At the end of a six-axis arm, customers bolt on their own grippers. The face they meet must follow ISO 9409-1-50-4-M6: 63 mm across, four M6 threads on a 50 mm circle, a 31.5 mm centring recess and a 6 mm dowel hole on the same circle.

Take the last joint's face as datum. The joint is 92 mm across and has a 77.9 mm spigot, less than 18 mm long, with eight radial M4 threads 9 mm below the face. A 3.1 mm dowel hole lies at 42 mm radius, midway between two of the threads. A 1 mm band covers the screws. A hose union hangs from the joint to 34 mm below the face, within 9 mm of the axis.

An electrical and air socket, 23.95 mm in diameter and 18 mm long, must sit behind the recess, its 30 mm rim on the recess's floor. The worst moment is 107 N m. Customers change tools often. 200 a year.

Two round interfaces on one axis call for turning. I use 6061-T6 and leave it unpainted, because the tool face is handled at every gripper change.

The length follows from what is inside. The union needs 34 mm, the socket 18 mm and the recess 6 mm. With 6 mm between union and socket, that makes 64 mm.

The upper end is a 78 mm bore, 18 mm deep, with eight countersunk holes. The outside then tapers from 92 to 63 mm. Inside, the bore narrows in a cone to 24 mm, which leaves room round the union and material where the tool's screws need it.

Each M6 thread is 14 mm deep. With 107 N m across a diagonal, one screw carries about 107 / 0.05 = 2.1 kN, so a long thread in aluminium is worthwhile for frequent changes. The dowel hole is 8 mm deep.

CAD program (build123d, mm):

```python
"""Tool flange."""

import math
from dataclasses import dataclass
from build123d import *

PITCH = {3: 0.5, 4: 0.7, 5: 0.8, 6: 1, 8: 1.25, 10: 1.5, 12: 1.75, 16: 2}
CLEAR = {3: 3.4, 4: 4.5, 5: 5.5, 6: 6.6, 8: 9, 10: 11, 12: 13.5, 16: 17.5}
LEAD_IN = 0.5
EDGE_BREAK = 0.3  # on cut edges that a hand meets
BAND_T = 1
SINK = 0.4


@dataclass(frozen=True)
class Socket:
    """The end of a link that takes a spigot: radial countersunk screws and a dowel, under a band."""
    name: str
    od: float
    bore: float
    depth: float
    screw: int
    length: int
    count: int
    dowel: int

    @property
    def dowel_at(self):
        return [((self.od - 2 * BAND_T + self.bore) / 4, 0)]

    @property
    def screws(self):
        angles = [(k + 0.5) * 360 / self.count for k in range(self.count)]
        return [Rot(0, 0, a) * Pos(self.od / 2 - BAND_T - SINK, 0, -self.depth / 2) * Rot(0, 90, 0) for a in angles]


WRIST_SOCKET = Socket("Wrist", 92, 78, 18, 4, 12, 8, 3)
TOOL_D, TOOL_L, TOOL_PCD, TOOL_PILOT, TOOL_BORE = 63, 64, 50, 31.5, 24  # ISO 9409-1-50-4-M6


def sin(degrees):
    return math.sin(math.radians(degrees))


def cos(degrees):
    return math.cos(math.radians(degrees))


def circle_of(count, pcd, start=0):
    return [(pcd / 2 * cos(start + 360 * k / count), pcd / 2 * sin(start + 360 * k / count)) for k in range(count)]


def outline(points, plane=Plane.XY):
    """A sketch through (u, v) or (u, v, corner radius)."""
    flat = [p[:2] for p in points]
    if sum(a[0] * b[1] - b[0] * a[1] for a, b in zip(flat, flat[1:] + flat[:1])) < 0:
        flat.reverse()
    with BuildSketch(plane) as sketch:
        Polygon(*flat, align=None)
        for u, v, radius in (p for p in points if len(p) == 3 and p[2]):
            fillet(sketch.vertices().sort_by_distance((u, v, 0))[0], radius)
    return sketch.sketch


def turned(profile, mode=Mode.ADD):
    """Revolves (radius, z) points about z."""
    revolve(outline(profile, Plane.XZ), Axis.Z, mode=mode)


def rods(d, z0, z1, at=((0, 0),), place=Location(), mode=Mode.ADD):
    with Locations(*[place * Pos(x, y, (z0 + z1) / 2) for x, y in at]):
        Cylinder(d / 2, abs(z1 - z0), mode=mode)


def holes(d, z0, z1, at=((0, 0),), place=Location()):
    rods(d, z0, z1, at, place, Mode.SUBTRACT)


def tapped(m, z, depth, at=((0, 0),), place=Location()):
    """Blind threads from the face at z, up if depth is positive; the tap drill runs on three pitches."""
    holes(m, z, z + depth, at, place)
    holes(round(m - PITCH[m] + 0.001, 1), z, z + depth + math.copysign(3 * PITCH[m], depth), at, place)


def countersunk(m, depth, places, sunk=0.0):
    """Seats for ISO 10642 heads; each place is the middle of a head's top face."""
    head = 1.12 * m
    with BuildPart(mode=Mode.PRIVATE) as cutter:
        turned([(0, sunk + 1), (head + sunk + 1, sunk + 1), (CLEAR[m] / 2, CLEAR[m] / 2 - head), (CLEAR[m] / 2, -depth), (0, -depth)])
    add([cutter.part.moved(p) for p in places], mode=Mode.SUBTRACT)


def socket_holes(s, place=Location()):
    countersunk(s.screw, (s.od - s.bore) / 2 + 1, [place * p for p in s.screws], SINK)
    holes(s.dowel, -2 * s.dowel, 0, s.dowel_at, place)


def socket_outside(s):
    return [(s.bore / 2, -LEAD_IN), (s.bore / 2 + LEAD_IN, 0), (s.od / 2 - BAND_T, 0), (s.od / 2 - BAND_T, -s.depth), (s.od / 2 - EDGE_BREAK, -s.depth),
            (s.od / 2, -s.depth - EDGE_BREAK)]


def tool_flange_profile():
    s = WRIST_SOCKET
    return [*socket_outside(s), (s.od / 2, -s.depth - 4), (TOOL_D / 2, -s.depth - 12), (TOOL_D / 2, LEAD_IN - TOOL_L), (TOOL_D / 2 - LEAD_IN, -TOOL_L),
            (TOOL_PILOT / 2 + LEAD_IN, -TOOL_L), (TOOL_PILOT / 2, LEAD_IN - TOOL_L), (TOOL_PILOT / 2, 6 - TOOL_L), (TOOL_BORE / 2, 6 - TOOL_L), (TOOL_BORE / 2, 24 - TOOL_L),
            (TOOL_D / 2 - 8, -s.depth - 8), (s.bore / 2 - 4, -s.depth), (s.bore / 2, -s.depth)]


TOOL_SCREWS, TOOL_DOWEL = circle_of(4, TOOL_PCD, 45), circle_of(1, TOOL_PCD)

with BuildPart() as part:
    turned(tool_flange_profile())
    socket_holes(WRIST_SOCKET)
    tapped(6, -TOOL_L, 14, TOOL_SCREWS)
    holes(6, -TOOL_L, 8 - TOOL_L, TOOL_DOWEL)

result = part.part
```
